On a hip brace, the left half of the belt laps over the right half in front. The wearer then draws it tight with a strap, which is this piece. Distances run from the body's middle toward the wearer's right, along the belt; heights are from the hip axis.

- Root: sewn to the left half's flat front, anywhere between 20 and 108 mm.
- The left half ends at 148 mm. Beyond it lies the right half's loop-faced band, 19 to 69 mm high.
- A hook tape, 92 mm long and 21 wide, is sewn under the strap's free end. It must land on that band.
- A hand pulls with about 100 N. The strap has to follow the curve of the waist.
- It is worn over clothes, in rain and sweat.
- 800 a year.

The tape can't start before 148 mm, where the left half ends, and it is 92 mm long. So the strap has to reach past 240 mm. I run it from 20 to 250 mm, which leaves a few millimetres beyond the tape for the fingers, and most of the flat front for the root's seam.

It is about 33 mm wide, so the 21 mm tape has a margin on both sides for its stitches. A hand's 100 N is then only 3 N per millimetre of width, which the laminate's two fabrics carry.

Along its length the strap drops by 18 mm. That brings its free end to about 43 mm above the hip axis, the middle of the loop-faced band.

Foam laminate 4 mm thick bends round the waist and is pleasant to grip. It is cut flat on a steel-rule die, with corners of 8 to 10 mm.

CAD program (build123d, mm):

```python
"""Belt strap. x runs from the body's middle toward the wearer's left, so distances toward the right are negative; y runs up from the hip axis, z away from the body."""

from collections import namedtuple
from math import ceil, copysign, cos, radians, sin, tan
from build123d import *

Cut = namedtuple("Cut", "outline t bends holes slots", defaults=((), (), ()))


def arc_length(angle, radius, t):
    return radians(abs(angle)) * (radius + t / 2)


def strip(start, end, width, r=0):
    return [(start, -width / 2, r), (end, -width / 2, r), (end, width / 2, r), (start, width / 2, r)]


BELT_STRAP = Cut([(-20, 44, 8), (-20, 77, 8), (-140, 78, 150), (-250, 58, 10), (-244, 27, 10), (-140, 45, 120)], 4)


def rounded(corners):
    """A face from corners (x, y, radius)."""
    points, runs, edges = [Vector(c[0], c[1]) for c in corners], [], []
    for k, (p, corner) in enumerate(zip(points, corners)):
        a, b = (points[k - 1] - p).normalized(), (points[(k + 1) % len(points)] - p).normalized()
        r, half = corner[2] if len(corner) > 2 else 0, radians(a.get_angle(b)) / 2
        runs.append([p + a * (r / tan(half)), p + (a + b).normalized() * (r / sin(half) - r), p + b * (r / tan(half))] if r else [p])
    for before, run in zip(runs[-1:] + runs, runs):
        if (run[0] - before[-1]).length > 1e-6:
            edges.append(Edge.make_line(before[-1], run[0]))
        if len(run) == 3:
            edges.append(Edge.make_three_point_arc(*run))
    face = Face(Wire(edges))
    return face if face.normal_at().Z > 0 else -face


def flat_of(cut):
    slots = [rounded(strip(-(length + width) / 2, (length + width) / 2, width, width / 2)).outer_wire().moved(Pos(x, y)) for x, y, length, width in cut.slots]
    return Face(rounded(cut.outline).outer_wire(), [Wire.make_circle(d / 2, Plane((x, y, 0))) for x, y, d in cut.holes] + slots)


def folds(cut):
    """Where each flat stretch of a cut lies once it is bent; the one at x = 0 stays."""
    places = [Location()]
    for x, skew, angle, r in cut.bends:
        line, axis, half = Location((x, 0, cut.t / 2), (0, 0, skew)), copysign(r + cut.t / 2, angle), arc_length(angle, r, cut.t) / 2
        places.append(places[-1] * line * Pos(-half, 0, axis) * Rot(0, -angle, 0) * Pos(-half, 0, -axis) * line.inverse())
    home = places[sum(bend[0] < 0 for bend in cut.bends)].inverse()
    return [home * place for place in places]


def folded(cut):
    """The cut, bent: its underside is laid over a drum at each bend, and thickened."""
    far, rest, faces, places = 2000, [flat_of(cut)], [], folds(cut)

    def take(line, to):
        area = line * Pos(to - far / 2, 0) * Face.make_rect(far, far)
        taken = [f for face in rest for f in face.intersect(area) or [] if isinstance(f, Face)]
        rest[:] = [f for face in rest for f in (face - area).faces()]
        return taken

    for (x, skew, angle, r), place in zip(cut.bends, places):
        line, length, side = Location((x, 0, 0), (0, 0, skew)), arc_length(angle, r, cut.t), copysign(1, angle)
        faces += [place * face for face in take(line, -length / 2)]
        parts, middle = ceil(abs(angle) / 125), r + cut.t / 2
        radius = middle + side * cut.t / 2
        drum = Face.extrude(Edge.make_three_point_arc(*[(radius * sin(a), -far / 2, -side * radius * cos(a)) for a in (-1.3, 0, 1.3)]), (0, far, 0))
        for k in range(parts):
            def seen(p):
                return Vector(radius * sin((p.X - length * ((k + 0.5) / parts - 0.5)) / middle), p.Y, -far / 10)

            def shadow(wire):
                return Wire([Edge.make_line(seen(e @ 0), seen(e @ 1)) if e.geom_type == GeomType.LINE and min(abs((e % 0).X), abs((e % 0).Y)) < 1e-7
                             else Edge.make_spline([seen(e @ (i / 10)) for i in range(11)], parameters=list(range(11))) for e in wire.edges()])

            for face in take(line, length * ((k + 1) / parts - 0.5)):
                face = line.inverse() * face
                prism = Solid.extrude(Face(shadow(face.outer_wire()), [shadow(w) for w in face.inner_wires()]), (0, 0, far / 5))
                onto = place * line * Pos(-length / 2, 0, cut.t / 2 + side * middle) * Rot(0, -angle * (k + 0.5) / parts, 0)
                faces += [onto * f for f in drum.intersect(prism).faces()]
    skin = Shell(faces + [places[-1] * face for face in rest])
    base = next(f for f in skin.faces().filter_by(Plane.XY) if abs(f.center().Z) < 1e-6)
    return Solid.thicken(skin, cut.t * base.normal_at().Z)


cut = BELT_STRAP

with BuildPart() as piece:
    if cut.bends:
        add(folded(cut))
    else:
        extrude(flat_of(cut), cut.t, dir=(0, 0, 1))

result = piece.part
```
